Users drop a cuvette by hand into a well on top of a bench reader. This part lines the well, guides the cuvette to its socket and keeps light and 10 ml spills out of the instrument.

Origin: the cuvette's axis, at the top of two posts; x right, y to the rear, z up, in mm.

- Posts: M3 threads at (-20.5, -20) and (-20.5, 27.5).
- Socket: 12.7 square for a 12.5 cuvette, mouth at z -3.5, with a drain. The light beam runs toward +x.
- Foam seal round the socket: 30 x 46 outside, 20 x 36 inside, 5 thick, to be pressed to 3.5.
- Housing: opening x -60 to 21.5, y -36.4 to 50. The lid's seat round it rises 20° to the rear and passes z 19.5 over the origin.
- Parts of the shut lid reach down to z 5.8.

1,000 a year; wiped with 70% ethanol.

The liner is a tub with a level floor 2.5 mm thick. The floor stands on the posts, presses the foam to 3.5 mm and stays 3.3 mm below the lid's lowest part.

Round the cuvette's opening is a collar 21 mm square and 2 mm high. Its hole narrows from 15.5 to 13.6 mm and so steers the cuvette toward the 12.7 mm socket.

The collar also dams spills. The floor holds 74 x 69 x 2 = 10 ml, or about 9 ml after taking off the collar and a raised pad. The rest of a 10 ml spill runs through the socket to its drain. What stays on the floor is wiped out. Seepage under the two screw heads is to be tested.

The rim follows the slope 0.4 mm below the lid's seat, so the lid rests on the housing and not on the liner. A moulded arrow shows the way of the beam.

Black ABS V0 keeps reflections low. Moulding gives tub, collar and arrow in one piece; inside edges are rounded for wiping.

CAD program (OpenSCAD, mm):

```openscad
// Liner, drawn in the whole reader's coordinates: the brief's origin is at
// [376, 57, 167.5] here, and the axes point the same way.

$fn = 96;

eps = 0.01;
DRAFT = 2;
SEAM = 72.5;
SLOPE = 20;
BROW_Z = 170.5;
SEAT = 2.8;
SKIN = 2.5;
WELL_X = [315.5, 398];
WELL_Y = [20.5, 107];
LINER_Z = 167.5;
LINER_TOP = 209;
CUVETTE_AT = [376, 57];
LINER_SCREWS = [[355.5, 37], [355.5, 84.5]];

floor = LINER_Z + SKIN;
x = CUVETTE_AT[0];
y = CUVETTE_AT[1];

function grown(span, by) = [span[0] - by, span[1] + by];
function about(centre, size) = [centre - size / 2, centre + size / 2];

// Where the side walls stand at height z, inset from the outer skin.
function walls_x(inset, z) = grown(WELL_X, -0.6 - inset - (210 - z) * tan(1.5));
function walls_y(inset, z) =
    let (span = grown(WELL_Y, -0.5 - inset),
         low = [span[0] + 0.5, span[1] - 12 + inset / 4],
         high = [span[0] - 1.5, span[1] + 1],
         bottom = LINER_Z + inset)
    low + (high - low) * (z - bottom) / (LINER_TOP - bottom);

// A block with rounded corners from z[0] to z[1]; draft narrows it on the way.
// before and after lengthen it past its ends, along the draft.
module block(x, y, z, r, draft, before = 0, after = 0) {
    high = abs(z[1] - z[0]);
    translate([0, 0, z[0]])
        mirror([0, 0, z[1] < z[0] ? 1 : 0])
            hull()
                for (cx = grown(x, -r), cy = grown(y, -r))
                    translate([cx, cy, -before])
                        cylinder(h = high + before + after,
                                 r1 = r + before * tan(draft),
                                 r2 = r - (high + after) * tan(draft));
}

module holes(points, d, z)
    for (at = points)
        translate([at[0], at[1], z[0] - eps])
            cylinder(h = z[1] - z[0] + 2 * eps, d = d);

module liner_body() {
    low_y = walls_y(0, LINER_Z);
    high_y = walls_y(0, LINER_TOP);
    low_x = walls_x(0, LINER_Z - 1);
    high_x = walls_x(0, 210);
    intersection() {
        translate([WELL_X[0], 0, 0])
            rotate([90, 0, 90])
                linear_extrude(WELL_X[1] - WELL_X[0])
                    polygon([[low_y[0], LINER_Z], [low_y[1], LINER_Z],
                             [high_y[1], LINER_TOP], [high_y[0], LINER_TOP]]);
        translate([0, 130, 0])
            rotate([90, 0, 0])
                linear_extrude(130)
                    polygon([[low_x[0], LINER_Z - 1], [low_x[1], LINER_Z - 1],
                             [high_x[1], 210], [high_x[0], 210]]);
    }
}

// The room inside, its floor and corner edges rounded by a ball in each corner.
module liner_room() {
    r = SKIN / 2;
    lean = (walls_y(SKIN, LINER_TOP) - walls_y(SKIN, floor)) / (LINER_TOP - floor);
    hull()
        for (z = [floor + r, LINER_TOP]) {
            span_x = grown(walls_x(SKIN, z), -r / cos(1.5));
            span_y = walls_y(SKIN, z) + r * [norm([1, lean[0]]), -norm([1, lean[1]])];
            for (cx = span_x, cy = span_y)
                translate([cx, cy, z])
                    sphere(r, $fn = 48);
        }
}

// Everything above the sloping rim.
module above_rim()
    translate([0, (BROW_Z - SEAM) * tan(DRAFT), BROW_Z])
        rotate([SLOPE, 0, 0])
            translate([300, -50, -SEAT - 0.4])
                cube([120, 200, 80]);

module liner()
    difference() {
        union() {
            difference() {
                liner_body();
                liner_room();
                above_rim();
            }
            block(about(x, 21), about(y, 21), [floor, floor + 2], 3.5, 15, before = eps);  // collar, with a lead-in for the cuvette
            block([376, 393], [24.5, 39], [floor, floor + 1.5], 3, 10, before = eps);
            // moulded arrow: the way of the beam
            translate([323, y, floor - eps])
                linear_extrude(0.4 + eps)
                    polygon([[0, -1], [10, -1], [10, -3], [15, 0], [10, 3], [10, 1], [0, 1]]);
        }
        block(about(x, 15.5), about(y, 15.5), [floor + 2, LINER_Z], 1.5, 12, before = eps, after = eps);
        holes(LINER_SCREWS, 4, [LINER_Z, floor]);
    }

liner();
```
